This chassis carries five finger drives on the back of a left hand in a powered therapy glove. Datum in mm: x to wrist, y to thumb, z out of the hand.

- Hand's pad: top arch radius 95, crown at y 2, z 1.5.
- Drive points, x/y/z/fan/pitch/roll: thumb 16.5/61/−34/38/23/76; index −25.5/34.5/−3.6/7/0/−0.5; middle −30/8.5/0.3/1.5/0/−3; ring −24.5/−15.5/−1/−6/0/−4; little −14.5/−36.2/−5.2/−15/0/−5.5.
- Each foot stands 5.5 above its point, 10.6 wide, its sides flaring upward at 9°, with M2.5 screws 15 and 21 behind. Finger feet adjust 3 forward.
- Circuit board: x 32.3 to 81.2, y −20 to 23, underside z 4.2; screws at x 45 and 77, y −16.9 and 19.9.
- Covers: 2 mm tapping screws from below at 18/32, 14/17, 14/−0.5, 17.5/−17.5, 29/31, 47/30.5.
- Straps: 17 wide at x 3, 23 at x 70.
- Through the rear wall, at the board's top: USB socket at y 4, stop key 12 wide at y −8.5, release key 5 wide at y 12.2, light 2 wide at y 17.2.
- Flat cables, 5.8 wide and 0.8 thick, run from the drives to the board and are gripped on the way: one each from thumb and little finger, two from each other finger, which bears a second drive further out.
- Load: 2.2 N m per finger foot, 138 N over all digits.
- Sweat; 1,000 yearly.

The feet pry at the front while the straps hold the sides, so the base is a ribbed tray, open upward for the board. It is injection moulded in PC-ABS and drawn along z.

The floor is 2.6 mm thick ahead of the board and thins to 1.6 mm under it. Ribs 2 mm thick carry each finger's moment back from its seat. A finger seat is a channel 10.7 mm wide at its floor with flanks at 9 degrees; it keys the foot, and a slot lets the screws move 3 mm. A pocket below takes a clamp plate.

The thumb's seat stands on a wing that drops down the hand's side. Its screw holes do not lie along the draw, so they are drilled afterwards.

Each strap passes through a slot 2.6 mm wide and round a bar. The palm strap carries most of the pry, so its slots have inner corners of R 1.6 and an underside up to 1.6 mm deeper round them. Those corners need a load test.

CAD program (build123d, mm):

```python
"""Base."""

import functools
import math
from collections import namedtuple
from build123d import *

WORN_AT = 59  # height of the hand's back over the table
DRAFT = 1
SLIGHT = 0.6  # draft of ribs, seats and bores
DIGITS = {
    "thumb": (16.5, 61, -34, 38, 23, 76),
    "index": (-25.5, 34.5, -3.6, 7, 0, -0.5),
    "middle": (-30, 8.5, 0.3, 1.5, 0, -3),
    "ring": (-24.5, -15.5, -1, -6, 0, -4),
    "little": (-14.5, -36.2, -5.2, -15, 0, -5.5),
}
LONG_FINGERS = ("index", "middle", "ring")
FINGERS = (*LONG_FINGERS, "little")
Pod = namedtuple("Pod", "teeth axis depth lean stroke spare mouth lip foot heel arch shoulder eye nut screws plate key strap band bevel dowel through")
KNUCKLE = Pod(teeth=56, axis=2.2, depth=8.5, lean=31, stroke=70, spare=3.8, mouth=9, lip=-23.7, foot=5.5, heel=24.9, arch=12.5, shoulder=8, eye=(-5.2, 10.6), nut=18, screws=(15, 21), plate=(11, 8, 2),
              key=(-16.6, 2.5, 2.9), strap=-25.4, through=True, dowel=(10, 10.9), bevel=0.9,
              band=6.7)  # a drive's pod; the base uses only its foot, nut and screws
RAIL_HALF, RAIL_DEPTH, RAIL_SLOPE, RAIL_PLAY = 5.3, 1.3, 9, 0.05  # a knuckle pod's foot slides in a channel of its seat
SEAT_SCREW = 2.5
SEAT_CLEAR = 2.7
SEAT_SINK = 5.6
CLAMP_PLATE = (12.6, 8, 2)  # under a finger's seat
WALL, SEAM = 1.6, 0.2
FLOOR, FLOOR_END, FLOOR_TAPER = 2.6, 42, 16  # the base's floor carries seats and wing to the palm strap; it thins to a wall under the board
SWELL, SWELL_HALF, SWELL_IN, SWELL_TAPER = 1.6, 19, 15, 10  # the underside is deeper round each slot of the palm strap: by how much, how far along and inward
CROWN_Y, CROWN_Z, ARCH_R, WRIST_CURL = 2, 1.5, 95, 3.5
WING_SLOPE, WING_SOLE, WING_FADE, WING_DEPTH = 70, 1.5, 46.5, 7.5
FRONT_DEPTH, FULL_DEPTH = 4, 11.3
KEEL = [(-21, -22, 0), (-14, -43, 10), (17, -41, 14), (30, -22, 0)]  # the wing's lower edge: along the wing from the thumb's seat, z, radius
EDGE = [(-28, 13, 60), (-23.5, -10, 50), (-14.5, -27, 30), (-7, -40.5, 5), (4.3, -46.4, 2), (29, -40.1, 30), (52, -35.2, 40), (86.3, -37.3, 3), (82.6, 2, 130),
        (88.3, 40.8, 3), (59, 43.2, 1.5), (46.5, 72, 6), (24, 82, 3), (15.5, 63, 3), (5, 57.5, 15), (-20.5, 52, 4), (-26, 32, 30)]
LITTLE_SIDE, THUMB_SIDE = [(25.3, -36.3, 4), (30.6, -35.3, 1.5)], [(9.6, 54.6, 1.5), (1.5, 52.6, 4)]
LITTLE_REAR = [(54, -30.5, 40), (83, -32, 2), (82.2, -24, 1.5)]
THUMB_REAR = [(83.4, 27, 1.5), (84.5, 34.5, 3), (58.6, 36.8, 4), (45.2, 69, 4), (27, 79, 2), (18.3, 61.3, 3)]
LEDGE = [(-35, -53, 0), *LITTLE_SIDE, *LITTLE_REAR, (91, -19.3, 0), (91, 23, 0), *THUMB_REAR, *THUMB_SIDE, (-35, 43.3, 0)]  # the base's rim is sunk inside it
POCKET = [(-26, 13, 60), (-21.6, -9.4, 50), (-12.8, -26, 30), (-5.5, -38.5, 4), (1.5, -40.8, 2), (30, -33.6, 20), (54, -29.1, 40), (81, -30, 2), (81.8, -20, 10), (81.6, 2, 60),
          (82.2, 24, 10), (82.8, 33.2, 2), (57.6, 35.5, 5.5), (43.9, 68.2, 4), (27.8, 77, 2), (19.5, 60.4, 3), (8.5, 52, 10), (-20.8, 44.6, 2), (-24, 32, 30)]
HUMP_Y = 1.5
HUMP_BACK = 84.4
NOTCH_END = 28.5
NOTCH_LEVEL = 8
SEAT_FRONT, SEAT_REAR, SEAT_HALF, SEAT_T = 7.2, 25.8, 6.9, 2
SEAT_TRAVEL = 3  # a finger's pod slides forward by this much for a longer hand
LID_SCREWS = [(18, 32), (14, 17), (14, -0.5), (17.5, -17.5)]  # one on each side of a long finger's cables
RIB_T, RIB_AT, RIB_FORK, RIB_KNEE, RIB_END, LID_CUP = 2, 7.8, 1.9, 26.5, 31.4, 7.6  # ribs run from the seats' sides through a cup at each screw to the board
WING_SCREWS = [(29, 31), (47, 30.5)]  # the second beside the thumb's cable
GRIPS = dict(zip(DIGITS, [(WING_SCREWS[1], (58.5, 40.5)), *zip(LID_SCREWS, [*LID_SCREWS[1:], (RIB_END - 2, -29.8)])]))  # a low rib runs from a screw across each digit's cables
GRIP_LEVEL = 4.5
LID_CLEAR = 2.3
LID_SINK = 4.2
LID_BOSS = 4.4
LID_SEAT = 1.5
Strap = namedtuple("Strap", "x y skew span width low")
PALM, WRIST = Strap(3.3, 5.7, 14.3, 46.9, 17, -32.5), Strap(70.5, 3, -4, 35.3, 23, -WORN_AT)
STRAP_SLOT = 2.6
BAR_H = 3.7
SLOT_ROOT = 1.6  # the inner corners of the palm strap's slots, where the bars' load enters the floor
BOARD_X1 = 81.2
BOARD_Z = 4.2
BOARD_T = 1
BOARD_HOLES = [(x, HUMP_Y + side * 18.4) for x in (45, 77) for side in (-1, 1)]
SOCKETS = {"index": (33, 16.8), "middle": (33, 6.6), "ring": (33, -3.6), "little": (33, -13.8),
           "index tip": (47, 11.7), "middle tip": (47, 1.5), "ring tip": (47, -8.7), "thumb": (58, 19.5)}  # mouths
BUTTON_W = 12
BUTTON_H = 10
BUTTON_PLAY = 0.2
RELEASE_W = 5
RELEASE_H = 3.4
USB_TAB, USB_TAB_HALF = 0.8, 4.7  # a tab of the board brings the socket within a plug's reach
SILL, USB_SILL = 0.1, 0.5  # the rear windows' sills under the board's top; the flange of the USB Micro-B socket, Molex 47346-0001
USB_Y, BUTTON_Y, RELEASE_Y, LIGHT_Y = 4, -8.5, 12.2, 17.2


def digit(name):
    x, y, z, fan, pitch, roll = DIGITS[name]
    return Pos(x, y, z) * Rot(0, 0, -fan) * Rot(0, -pitch, 0) * Rot(90 - roll, 0, 0)


def point(frame, x=0, y=0, z=0):
    return (frame * Pos(x, y, z)).position


def way(frame, x, y, z):
    return (point(frame, x, y, z) - frame.position).normalized()


def polar(r, angle):
    return r * math.cos(math.radians(angle)), r * math.sin(math.radians(angle))


def lean(height, angle=SLIGHT):
    return height * math.tan(math.radians(angle))


def turns(corners, closed=True):
    """For each corner (x, y, radius): its place, the ways in and out, the angle turned to the left, and its radius."""
    spots, out = [Vector(c[0], c[1]) for c in corners], []
    for k, spot in enumerate(spots):
        come, go = (spot - spots[k - 1]).normalized(), (spots[(k + 1) % len(spots)] - spot).normalized()
        come, go = (go if k == 0 and not closed else come), (come if k == len(spots) - 1 and not closed else go)
        out.append((spot, come, go, math.atan2(come.cross(go).Z, come.dot(go)), corners[k][2] if len(corners[k]) > 2 else 0))
    return out


def grown(corners, by, closed=True):
    """The same corners, moved to the right of their way: outward, if they run anticlockwise."""
    out = []
    for spot, come, go, angle, r in turns(corners, closed):
        spot += (come + go).normalized().cross(Vector(0, 0, 1)) * (by / math.cos(angle / 2))
        out.append((spot.X, spot.Y, r and max(r + math.copysign(1, angle) * by, 0.2)))
    return out


def edges_of(corners, closed=True):
    """Lines and tangent arcs through the corners."""
    arcs = [(spot - come * (t := r * math.tan(abs(angle) / 2)), come, spot + go * t) for spot, come, go, angle, r in turns(corners, closed)]
    out = []
    for k, (start, come, end) in enumerate(arcs):
        if (end - start).length > 1e-6:
            out.append(Edge.make_tangent_arc(start, come, end))
        following = arcs[(k + 1) % len(arcs)][0]
        if (closed or k < len(arcs) - 1) and (following - end).length > 1e-6:
            out.append(Edge.make_line(end, following))
    return out


def outline(corners, by=0):
    return Face(Wire(edges_of(grown(corners, by))))


def tower(corners, z0, z1, draft=DRAFT, true_at=0, by=0):
    """An upright prism that narrows upward by the draft, and has the corners' size at the height true_at."""
    return Solid.make_loft([Pos(0, 0, z) * outline(corners, by - lean(z - true_at, draft)).outer_wire() for z in (z0, z1)], ruled=True)


def oblong(x0, x1, y0, y1, r=0):
    return [(x0, y0, r), (x1, y0, r), (x1, y1, r), (x0, y1, r)]


def strip(path, width):
    """The corners of a strip along its middle line."""
    return grown(path, width / 2, False) + grown(path, -width / 2, False)[::-1]


def both_sides(half):
    return [*half, *[(x, -y, r) for x, y, r in reversed(half)]]


def post(x, y, d, z0, z1, draft=SLIGHT):
    """A round boss or pin, d across at z0, that narrows toward z1."""
    plane = Plane((x, y, z0), z_dir=(0, 0, z1 - z0))
    return Solid.make_cone(d / 2, d / 2 - lean(abs(z1 - z0), draft), abs(z1 - z0), plane) if draft else Solid.make_cylinder(d / 2, abs(z1 - z0), plane)


def ramp(t):
    t = min(max(t, 0), 1)
    return t * t * (3 - 2 * t)


def blend_low(a, b, k):
    """The lower of two heights, with the crease between them rounded."""
    return min(a, b) - k * math.log1p(math.exp(-abs(a - b) / k))


WING_AT = point(digit("thumb"), KNUCKLE.nut, WING_SOLE)
WING_TURN = math.degrees(math.atan2(way(digit("thumb"), 0, 1, 0).X, way(digit("thumb"), 0, 1, 0).Y))
WING = Pos(WING_AT.X, WING_AT.Y) * Rot(0, 0, -WING_TURN)


def sole(x, y):
    """Height of the shell's underside."""
    across, (c, s) = y - CROWN_Y, polar(1, WING_TURN)
    arch = CROWN_Z - across ** 2 / (2 * ARCH_R) - WRIST_CURL * ramp((x - 20) / 65) * (across / 35) ** 4
    trace = blend_low(-blend_low(-WING_AT.Y + (x - WING_AT.X) * s / c, -WING_FADE - 10 * ramp((x - 54) / 20), 2), 78, 3)
    return blend_low(arch, WING_AT.Z - (y - trace) * c * math.tan(math.radians(WING_SLOPE)), 3.5)


def depth(x, y):
    """From the underside to the outer skin: thin over the knuckles, deeper toward the board."""
    across = y - CROWN_Y
    full = ramp((x + 27 - min((y - 12) ** 2 / 110, 22)) / 36) * (1 - 0.5 * ramp((x - 48) / 38)) / (1 + (across / 35) ** 4)
    back = FRONT_DEPTH + (FULL_DEPTH - FRONT_DEPTH) * full
    wing = ramp((across - 24) / 24) * ramp((x + 8) / 30) * (1 - ramp((x - 44) / 22))
    return back + (WING_DEPTH - back) * wing


def floor_t(x, y):
    """From the underside to the floor's inside; beside the board, where the arch falls away, it stays thick for longer."""
    return WALL + (FLOOR - WALL) * ramp((FLOOR_END + (y - CROWN_Y) ** 2 / 50 - x) / FLOOR_TAPER)


def swell(x, y):
    """How far the underside stands out of the sole, beside the hand's pad."""
    at = point(strap_frame(PALM).inverse(), x, y)
    return SWELL * ramp((SWELL_HALF - abs(at.X)) / SWELL_TAPER) * ramp((abs(at.Y) - PALM.span + SWELL_IN) / SWELL_TAPER)


def normal(x, y):
    return Vector(sole(x - 0.1, y) - sole(x + 0.1, y), sole(x, y - 0.1) - sole(x, y + 0.1), 0.2).normalized()


def on_shell(x, y, height):
    return Vector(x, y, sole(x, y)) + normal(x, y) * height


@functools.cache
def stations():
    """Rows of (x, y) across the shell, evenly spaced along its arch."""
    rows = []
    for x in range(-44, 105, 4):
        ys, run = [-60], [0]
        while ys[-1] < 0 or sole(x, ys[-1]) > -62:
            ys.append(ys[-1] + 0.05)
            run.append(run[-1] + math.hypot(0.05, sole(x, ys[-1]) - sole(x, ys[-2])))
        rows.append([(x, ys[next(i for i, s in enumerate(run) if s >= run[-1] * k / 40 - 1e-9)]) for k in range(41)])
    return rows


@functools.cache
def below(skin, offset):
    """All that lies under the "sole" raised by the offset, or under the "underside", the "floor" or the "top" sunk by it."""
    height = {"underside": lambda x, y: -swell(x, y), "floor": floor_t, "top": depth}
    grid = [[on_shell(x, y, offset if skin == "sole" else height[skin](x, y) - offset) for x, y in row] for row in stations()]
    sections = [Edge.make_spline(row, parameters=list(range(len(row)))) for row in grid]
    return Solid.extrude(Shell.make_loft([Wire([s]) for s in sections]).faces()[0], (0, 0, -120))


def keel(offset):
    """All that lies under the wing's lower edge, raised by the offset."""
    edge = grown(KEEL, -offset, False)
    corners = [(edge[0][0] - 6, edge[0][1], 0), *edge, (edge[-1][0] + 6, edge[-1][1], 0), (edge[-1][0] + 8, -70, 0), (edge[0][0] - 8, -70, 0)]
    return WING * Pos(0, 40, 0) * Rot(90, 0, 0) * Solid.extrude(Face(Wire(edges_of(corners))), (0, 0, 46))


def upright(name, x0, x1, half, level, r=0):
    """Corners in plan of a strip of a finger's frame at that level."""
    return [(*tuple(point(digit(name), x, level, z))[:2], r) for x, z in ((x0, half), (x1, half), (x1, -half), (x0, -half))]


def under_level(name, level):
    """All that lies below that level of a digit's frame."""
    return digit(name) * Solid.make_box(120, 40, 80, Plane((-40, level - 40, -40)))


def strap_frame(strap):
    return Pos(strap.x, strap.y) * Rot(0, 0, strap.skew)


def bar_sole(strap, side, along=0):
    at = point(strap_frame(strap), along, side * (strap.span + STRAP_SLOT / 2))
    return sole(at.X, at.Y)


def bar_top(strap, side):
    return round(max(bar_sole(strap, side, end * strap.width / 2) for end in (-1, 1)) + BAR_H, 1)


def boss_level(x, y):
    return round(sole(x, y) + 3.6, 1)


def lid_screws():
    """x, y, and the height of the face that each cover screw bears on."""
    return [(x, y, boss_level(x, y) - LID_SEAT) for x, y in (*LID_SCREWS, *WING_SCREWS)] + [(x, y, BOARD_Z - LID_SEAT) for x, y in BOARD_HOLES]


def rear_window(y, half, z0, z1, draft):
    """A notch through the rear wall, behind the board."""
    return tower(oblong(BOARD_X1 - 1, HUMP_BACK + 3, y - half, y + half), z0, z1, draft, true_at=BOARD_Z + BOARD_T)


REAR_WINDOWS = [(USB_Y, 4.2, 4.2), (BUTTON_Y, BUTTON_W / 2 + BUTTON_PLAY + 0.15, BUTTON_H + 2 * BUTTON_PLAY),
                (RELEASE_Y, RELEASE_W / 2 + BUTTON_PLAY + 0.05, RELEASE_H + 2 * BUTTON_PLAY), (LIGHT_Y, 1.1, 2.2)]  # y, half width, height over the board


def beside(name, x, z):
    return tuple(point(digit(name), x, NOTCH_LEVEL, z))[:2]


def ribs():
    """They carry each finger's moment back from its seat, and make a channel for its cables between them."""
    ends = [SOCKETS["index"][1] + 9, *[(SOCKETS[a][1] + SOCKETS[b][1]) / 2 for a, b in zip(FINGERS, FINGERS[1:])]]
    paths = [[beside("little", SEAT_REAR - 3, SEAT_HALF - 1), (RIB_END, -29.5)]]
    for k, (x, y) in enumerate(LID_SCREWS):
        paths.append([(x, y), (RIB_KNEE, ends[k]), (RIB_END, ends[k])])
        for name, side in ((FINGERS[k], -1), (FINGERS[k - 1], 1))[:1 + (k > 0)]:
            paths.append([beside(name, SEAT_FRONT + 4, side * RIB_AT), beside(name, NOTCH_END, side * RIB_AT), (x, y + side * RIB_FORK)])
    return [tower(strip(path, RIB_T), -16, 14, SLIGHT, true_at=5) for path in paths] + [post(x, y, LID_CUP + 0.4, -15, 15) for x, y in LID_SCREWS]


def grip_rib(name):
    return tower(strip(GRIPS[name], RIB_T), -16.5, 14.5, SLIGHT, true_at=4) & below("sole", GRIP_LEVEL)


def seat(name):
    """A finger's seat, with the channel that keys its pod's foot."""
    z, half, top = DIGITS[name][2], RAIL_HALF + RAIL_PLAY, KNUCKLE.foot + RAIL_DEPTH
    plan = [(*beside(name, x, across), r) for x, across, r in both_sides([(SEAT_FRONT, SEAT_HALF - 2, 1.5), (SEAT_FRONT + 3.5, SEAT_HALF, 1.5), (SEAT_REAR, SEAT_HALF, 1)])]
    channel = [(0, KNUCKLE.foot + rise, side * (half + lean(rise, RAIL_SLOPE))) for side, rise in ((-1, 3), (-1, 0), (1, 0), (1, 3))]
    return (tower(plan, z - 8, z + 9, true_at=z + top) & under_level(name, top)) - digit(name) * Solid.extrude(Face(Wire.make_polygon(channel)), (30, 0, 0))


@functools.cache
def base_top():
    """The base as its upper side shapes it; it runs on below the sole."""
    with BuildPart() as tray:
        add(tower(POCKET, -46, 20, -SLIGHT))
        add(below("floor", 0), mode=Mode.SUBTRACT)
        add(keel(2.4), mode=Mode.SUBTRACT)
        add(ribs(), mode=Mode.SUBTRACT)
        add([grip_rib(name) for name in DIGITS], mode=Mode.SUBTRACT)
    with BuildPart() as ledge:
        add(tower(LEDGE, -45, 21, -SLIGHT, by=SEAM / 2))
        add(below("top", WALL + 0.1), mode=Mode.SUBTRACT)
        add(keel(3.8), mode=Mode.SUBTRACT)
    with BuildPart() as base:
        add(tower(EDGE, -48, 18, SLIGHT, true_at=-8))
        add(below("top", 0), mode=Mode.INTERSECT)
        add(ledge.part, mode=Mode.SUBTRACT)
        add(tray.part, mode=Mode.SUBTRACT)
        # A slot for each end of a strap; the bar outside it lies lower than the rim
        for strap in (PALM, WRIST):
            for side in (-1, 1):
                y, half, top = side * strap.span, strap.width / 2 + 0.5, bar_top(strap, side)
                slot = [(u, v, SLOT_ROOT if strap is PALM and abs(v) < strap.span else r) for u, v, r in oblong(-half, half, y - STRAP_SLOT / 2, y + STRAP_SLOT / 2, 0.9)]
                add(strap_frame(strap) * tower(slot, -30, 10, -SLIGHT, true_at=-12), mode=Mode.SUBTRACT)
                add(strap_frame(strap) * tower(oblong(-half - 0.1, half + 0.1, *sorted((y, y + side * 8))), top, 10, -8, true_at=top), mode=Mode.SUBTRACT)
        # The fingers' seats, slotted for their two screws
        for name in FINGERS:
            z = DIGITS[name][2]
            add(seat(name))
            add(tower(upright(name, KNUCKLE.screws[0] - SEAT_TRAVEL - 1.5, KNUCKLE.screws[1] + 1.5, SEAT_SCREW / 2 + 0.25, KNUCKLE.foot - 1, 1.3), z - 9, z + 10, -SLIGHT, true_at=z + KNUCKLE.foot), mode=Mode.SUBTRACT)
        add(WING * tower(oblong(-8, 7.4, -4, 8), -41, WING_AT.Z + 8, true_at=WING_AT.Z) & under_level("thumb", KNUCKLE.foot))
        for x, y, _ in lid_screws():
            top = boss_level(x, y) if (x, y) not in BOARD_HOLES else BOARD_Z
            if (x, y) not in BOARD_HOLES:
                add(post(x, y, LID_BOSS + 0.5, top, 16, -DRAFT), mode=Mode.SUBTRACT)
            if (x, y) not in LID_SCREWS:
                add(post(x, y, LID_SINK + 2.4, top, -14, -DRAFT))
            add(post(x, y, LID_CLEAR, -15, top + 1, 0), mode=Mode.SUBTRACT)
        for y, half, _ in REAR_WINDOWS:
            add(rear_window(y, half, BOARD_Z + BOARD_T - (USB_SILL if y == USB_Y else SILL), 12, -DRAFT), mode=Mode.SUBTRACT)
        add(tower(oblong(BOARD_X1 - 2, BOARD_X1 + USB_TAB + 0.25, USB_Y - USB_TAB_HALF - 0.7, USB_Y + USB_TAB_HALF + 0.7), BOARD_Z - 0.2, 13, -DRAFT, true_at=BOARD_Z), mode=Mode.SUBTRACT)
    return base.part


@functools.cache
def base_under():
    """The hand's side: the sole, the wing's lower edge, the pockets for the clamp plates and the sinks for screw heads."""
    with BuildPart() as under:
        add(below("underside", 0))
        add(keel(0))
        for name in FINGERS:
            z = DIGITS[name][2]
            pocket = upright(name, KNUCKLE.nut - CLAMP_PLATE[0] / 2 - SEAT_TRAVEL - 0.15, KNUCKLE.nut + CLAMP_PLATE[0] / 2 + 0.15, CLAMP_PLATE[1] / 2 + 0.3, KNUCKLE.foot - SEAT_T - 1, 1)
            add(tower(pocket, z - 9, z + 9, true_at=z + KNUCKLE.foot - SEAT_T) & under_level(name, KNUCKLE.foot - SEAT_T))
        for x, y, z in lid_screws():
            add(post(x, y, LID_SINK, z, -16, -DRAFT))
    return under.part


with BuildPart() as base:
    add(base_top())
    add(base_under(), mode=Mode.SUBTRACT)
    # The thumb's seat is drilled from the hand's side
    for x in KNUCKLE.screws:
        at = digit("thumb") * Pos(x, 0, 0) * Rot(-90, 0, 0)
        add(at * post(0, 0, SEAT_CLEAR, -1, KNUCKLE.foot + 1, 0), mode=Mode.SUBTRACT)
        add(at * post(0, 0, SEAT_SINK + 2, WING_SOLE - 1, WING_SOLE + SEAT_SINK / 2 - 1, 45), mode=Mode.SUBTRACT)

result = base.part
```
